The glossy front half of the robot's top is what the owner sees first. It also traps the rubber key strip.

Datum: the robot's centre, y rearward, heights from the flat deck on which the cover lies. The deck has a radius of 158 mm. Round it runs the bumper's inner edge, 162 mm in radius and 1.5 mm above the deck, which moves back by 3.5 mm in a collision. A raised ring, 90 mm across, stands at y −28. A removable rear lid of the same height, 2 mm, meets the cover along a seam: y −27 between x ±112, then rising to y −6 at x ±158, its two bends rounded to a radius of 20 mm.

The key strip is 56 × 19 mm with round ends, centred at y −116; its flange lies flush in the deck. Fixing must be hidden. The deck has six wells, 5.6 mm wide and 6 mm deep, for 2.2 mm screws from below: x ±122, y −62; x ±62, y −48; x ±46, y −144. 60,000 a year.

Gloss without paint means ABS from a polished mould, gated on the edge where the mark is least seen.

The cover is a 2 mm plate of 158 mm radius, so 0.5 mm stays free when the bumper is pushed right back, and it stands 0.5 mm above the bumper's edge. Its edges lean in by 5°, which gives a clean shadow line and draft. The cut-out round the ring is 92 mm, 1 mm clear all round. At the seam the edge stays 0.25 mm back from the line, half of a 0.5 mm gap.

The key opening is 0.6 mm larger than the strip. It is smaller than the strip's flange, so the cover holds the strip down.

Six bosses, 5 mm across and 6 mm long, fill the wells and locate the plate. The screws enter them from below, and none shows on top.

The bosses themselves must not show either. At its foot each has a wall of 1.75 mm, nearly 90% of the plate's 2 mm, where about half is usual under gloss. Standing straight on the plate, it would make a spot 2 + 1.75² / (4 × 2) = 2.4 mm thick, and the face would sink over it. So a groove runs round each foot in the plate's underside, 0.6 mm deep and 1 mm wide, and the pilot hole runs 0.6 mm into the plate. That leaves 1.4 mm of plate there, and the thickest spot is 1.4 + 1.75² / (4 × 1.4) = 1.95 mm, no more than the plate itself.

CAD program (build123d, mm):

```python
"""Front cover. Heights count from the plane of the robot's wheels, so the deck lies at z = 75."""

import math
from build123d import *

DRAFT, RIB_DRAFT = 1.0, 0.6
TINY, SMALL, MEDIUM, LARGE, STOUT = 1.9, 2.2, 2.9, 3.5, 3.9  # thread-forming screws
PILOT = {TINY: 1.45, SMALL: 1.7, MEDIUM: 2.3, LARGE: 2.8, STOUT: 3.1}
BOSS = {TINY: 4.4, SMALL: 5.0, MEDIUM: 6.4, LARGE: 7.4}
PLATE_R = 158
DECK = 75
TOP = 77
SEAM_SIDE_Y, SEAM_Y, SEAM_KINK_X, SEAM_GAP = -6, -27, 112, 0.5
TURRET_Y = -28
RING_R = 45
KEYS_Y = -116
KEYS_W = 56
KEYS_D = 19
FRONT_COVER_SCREWS = ((-122, -62), (122, -62), (-62, -48), (62, -48), (-46, -144), (46, -144))


def disc(d, *places):
    with BuildSketch() as outline:
        with Locations(*(places or [(0, 0)])):
            Circle(d / 2)
    return outline.sketch


def poly(points, r=0):
    """A polygon; r is one corner radius for all, or one for each corner."""
    area = sum(a[0] * b[1] - a[1] * b[0] for a, b in zip(points, [*points[1:], points[0]]))
    with BuildSketch() as outline:
        Polygon(*(points if area > 0 else points[::-1]), align=None)
        for point, radius in zip(points, r if isinstance(r, tuple) else [r] * len(points)):
            if radius:
                fillet(outline.vertices().sort_by_distance(point)[0], radius)
    return outline.sketch


def slot(a, b, w):
    with BuildSketch() as outline:
        SlotCenterPoint(((a[0] + b[0]) / 2, (a[1] + b[1]) / 2), b, w)
    return outline.sketch


def drafted(outline, z0, z1, draft=DRAFT, on=Plane.XY):
    """An outline, or a list of them, drawn from z0 to z1, its sides leaning in by the draft."""
    way, solids = on.z_dir * math.copysign(1, z1 - z0), []
    for face in [f for one in (outline if isinstance(outline, list) else [outline]) for f in (on.offset(z0) * one).faces()]:
        solid = Solid.extrude(face, way * abs(z1 - z0))
        if draft:
            sides = [f for f in solid.faces() if abs(f.normal_at().dot(way)) < 0.5]
            solid = solid.draft(sides, Plane(on.offset(z0).origin, z_dir=way), draft)
        solids.append(solid)
    return solids


def boss(outline, z0, z1, draft=DRAFT, on=Plane.XY):
    add(drafted(outline, z0, z1, draft, on))


def pocket(outline, z0, z1, draft=DRAFT, on=Plane.XY):
    add(drafted(outline, z0, z1, draft, on), mode=Mode.SUBTRACT)


def pilots(screw, places, z0, z1, on=Plane.XY):
    """Pilot holes from their mouths at z0; the deep ones narrow."""
    deep = abs(z1 - z0) > 5.4 * PILOT[screw]
    pocket(disc(PILOT[screw] + 0.05 * deep, *places), z0, z1, RIB_DRAFT * deep, on)


def screw_bosses(places, z0, z1, screw, on=Plane.XY):
    """Short bosses that stand on a wall at z0, with a pilot hole down to it."""
    boss(disc(BOSS[screw], *places), z1, z0, -DRAFT, on)
    pilots(screw, places, z1, z0, on)


def top_plate(side):
    """The outline of the top plate before (-1) or behind (1) the cranked seam."""
    gap, far = side * SEAM_GAP / 2, PLATE_R + 10
    rise = (SEAM_SIDE_Y - SEAM_Y) * (far - SEAM_KINK_X) / (PLATE_R - SEAM_KINK_X)
    seam = [(-far, SEAM_Y + rise + gap), (-SEAM_KINK_X, SEAM_Y + gap), (SEAM_KINK_X, SEAM_Y + gap), (far, SEAM_Y + rise + gap)]
    return (poly([*seam, (far, side * far), (-far, side * far)], (0, 20, 20, 0, 0, 0)) & disc(2 * PLATE_R)) - disc(2 * RING_R + 2, (0, TURRET_Y))


with BuildPart() as cover:
    boss(top_plate(-1), DECK, TOP, 5)
    pocket(slot((-(KEYS_W - KEYS_D) / 2, KEYS_Y), ((KEYS_W - KEYS_D) / 2, KEYS_Y), KEYS_D + 0.6), TOP, DECK, 3)
    foot = DECK + 0.6  # the bosses and their pilot holes start inside the plate
    pocket(disc(BOSS[SMALL] + 2.2, *FRONT_COVER_SCREWS), DECK, foot)  # leaves a groove round each boss, against sink marks in the gloss
    screw_bosses(FRONT_COVER_SCREWS, foot, DECK - 6, SMALL)

result = cover.part
```
